In a telescoping boom, a 47 mm rope sheave sits in a 50 mm round window in a tube's 3 mm side wall, and this part carries it from inside. The 3 mm rope runs at a 22 mm radius; its upper run must pass outside the wall and its lower run inside, without touching it. The sheave is 6.8 mm thick, centred on the wall's mid-plane, and turns on its own ball bearing, whose 14 mm hub a countersunk M5 screw clamps to this part. The rope pulls it along the tube with about 2 kN. The next tube slides past 8 mm inside the wall. We need 144 a year.

Leaning the sheave 10 degrees lets one sheave serve both sides of the wall. The rope runs then lie 22 × sin 10° = 3.8 mm either side of the mid-plane, and a 3 mm rope clears the wall by 0.8 mm.

The carrier is a bar, 72 × 14 × 7.2 mm, that bridges the window. At 7.2 mm deep it stays 0.8 mm off the passing tube. Its 14 mm width keeps it between the two rope runs. The leaning seat is milled across its middle on an angle plate, and at least 4 mm of metal remains under it. The M5 thread is square to that seat.

Two M4 screws, 60 mm apart, come through the wall just outside the window. Each takes about 1 kN in shear. The sheave is centred in the wall, so it hardly tries to lift them. It does bend the bar: its 2 kN acts 6 mm outside the middle of the metal under the seat, which makes 12 N m, half to each side. Beside the M5 hole, where about 9 × 5.2 mm is left, that is 150 MPa, or 170 MPa with the direct load. Aluminium 6061-T6 yields at about 275 MPa, so it is strong enough, and it is quick to mill.

CAD program (CadQuery, mm):

```python
"""Sheave carrier. Inside the wall. Its leaning seat puts the rope's upper run outside the tube and the lower run inside."""

import cadquery as cq

SHEAVE_R = 22
SHEAVE_LEAN = 10
CARRIER_HALF = 30
BOTH = (-1, 1)

LEAN = cq.Plane(cq.Location((0, 0, 0), (1, 0, 0), SHEAVE_LEAN))

seat = cq.Workplane(LEAN).workplane(offset=-3.4)

result = (
    cq.Workplane("XY", origin=(0, 0, -8.7))
    .box(2 * (CARRIER_HALF + 6), 14, 7.2, centered=(True, True, False))
    .edges("|Z")
    .fillet(2)
    .faces(">Z")
    .workplane()
    .pushPoints([(s * CARRIER_HALF, 0) for s in BOTH])
    .hole(4)
    .cut(seat.rect(2 * SHEAVE_R + 5, 40).extrude(10))
    .cut(seat.circle(5 / 2).extrude(-8))
)
```
